Please design the roof of a small coolant tank for a laboratory chiller, 600 a year.

The tank's wall is a 304 stainless cylinder, 140 mm outside and 1 mm thick; the roof closes its upper end. Datum: the tank's axis, with −y toward the front.

Two stainless fittings stand on the roof and are welded to it:
- the filler neck, on the axis: 52 mm outside, with a 50 mm spigot 1.5 mm long;
- a level-tube elbow at (−20.9, −50.9): 8 mm outside, with a 6 mm spigot 1.5 mm long; its hose tail points straight away from the neck.

Each fitting's shoulder must sit square on the roof. The tank holds water-glycol or ethanol from −40 to 35 °C and breathes through its cap, so there is no pressure. Users screw the cap on and off by hand. Foam covers the outside.

Everything around it is 304 and gets welded, so the roof is 304 too. A flat disc is enough, since the tank holds no pressure. It is laser-cut and needs no forming.

I make it 1.5 mm thick, the length of the spigots, so they end flush with the underside and the shoulders rest on top. The holes are 50.2 and 6.2 mm. With 0.1 mm of play all round, the fittings drop in and centre themselves without a jig. A round hole doesn't set which way the elbow faces, so its tail is turned straight away from the neck before it is tacked.

The disc is 140 mm across, level with the outside of the wall. It covers the wall's edge, which makes a flush corner seam that the torch can follow all the way round.

Between the neck and the elbow 25 mm of flat sheet stays free, and 11.9 mm lies between the small hole and the rim, so each weld can be reached. The disc is passivated with the finished tank.

CAD program (build123d, mm):

```python
"""Tank top."""

import math
from build123d import *

WIDTH = 200
PLATE = 1.5
HALF = WIDTH / 2
FRONT_R = 8
SHELF_Z = 316.5
FOAM = 13
TANK_Y, TANK_D, TANK_H, TANK_Z = 232, 140, 108, SHELF_Z + FOAM
OUTLET = (0, 0)
WELD_STEP, WELD_PLAY = 2, 0.2  # each fitting's spigot is this much smaller than its shoulder, and its hole this much larger
SIGHT_D = 8
SIGHT_ANGLE = math.degrees(math.atan2(HALF - FRONT_R, TANK_Y - FRONT_R))
ELBOW_R = 55
NECK_D = 52
LOW = (Align.CENTER, Align.CENTER, Align.MIN)
TANK_AT = Pos(0, TANK_Y, TANK_Z)
TOWARD_GAUGE = TANK_AT * Rot(0, 0, -SIGHT_ANGLE)
ELBOW_AT = TOWARD_GAUGE * Pos(0, -ELBOW_R, PLATE + TANK_H)
ELBOW_XY = tuple((Pos(-TANK_AT.position) * ELBOW_AT).position)[:2]


def holes(places, d, depth=4):
    with Locations(*places):
        Cylinder(d / 2, 2 * depth, mode=Mode.SUBTRACT)


def seat(d):
    return d - WELD_STEP + WELD_PLAY


d = TANK_D
t = PLATE
openings = [([OUTLET], seat(NECK_D)), ([ELBOW_XY], seat(SIGHT_D))]

with BuildPart() as part:
    Cylinder(d / 2, t, align=LOW)
    for places, size in openings:
        holes([Pos(p) for p in places], size, t)

result = part.part
```
